On a quadcopter, each arm helps to hold up the battery plate. This part joins the two. The arm's top face is the datum, and the plate's underside is 33 mm above it. An M3 screw comes up through the arm and reaches 6 mm past its face. Another comes down through the plate and reaches 5 mm below its underside.

The arm is 22 mm wide here. Three motor leads, 3.6 mm thick, must get past on its top without hanging over the edge. Printed holders with sprung sleeves for a 6 mm round slide down over two of the four.

If the arm bends up against the plate, the part can see up to about 430 N along its length. It should weigh only a few grams. Build rate: 1,200 a year.

A round bar, 6 mm across and 33 mm long, does the whole job. It fits the holders' sleeves and leaves 8 mm of arm on each side, enough for a lead on one side and two stacked on the other.

I turn it from 7075-T6 aluminium and tap it M3 at both ends. The threads are 8 mm deep in 10 mm holes, so neither screw bottoms before it clamps. Round an M3 thread the bar still has 21 mm² of section, and 430 N gives 20 MPa. The diameter is set by the thread and the sleeves, not by the load.

Both ends have a 0.3 mm chamfer, which also leads the sleeves on. The part is alike at both ends and weighs about 2 g.

The model, in FreeCAD:

```python
"""Long post."""

import FreeCAD as App
import Part
from FreeCAD import Vector

PLATE_T = 3
POST_H = 30
POST_D = 6
POST_THREAD, TAP_ROOM = 8, 2
height = POST_H + PLATE_T

post = Part.makeCylinder(POST_D / 2, height)
post = post.makeChamfer(0.3, [e for e in post.Edges if isinstance(e.Curve, Part.Circle)])
for base, direction in ((Vector(0, 0, 0), Vector(0, 0, 1)), (Vector(0, 0, height), Vector(0, 0, -1))):
    post = post.cut(Part.makeCylinder(1.5, POST_THREAD, base, direction))
    post = post.cut(Part.makeCylinder(1.25, POST_THREAD + TAP_ROOM, base, direction))

result = post
Part.show(result)
```
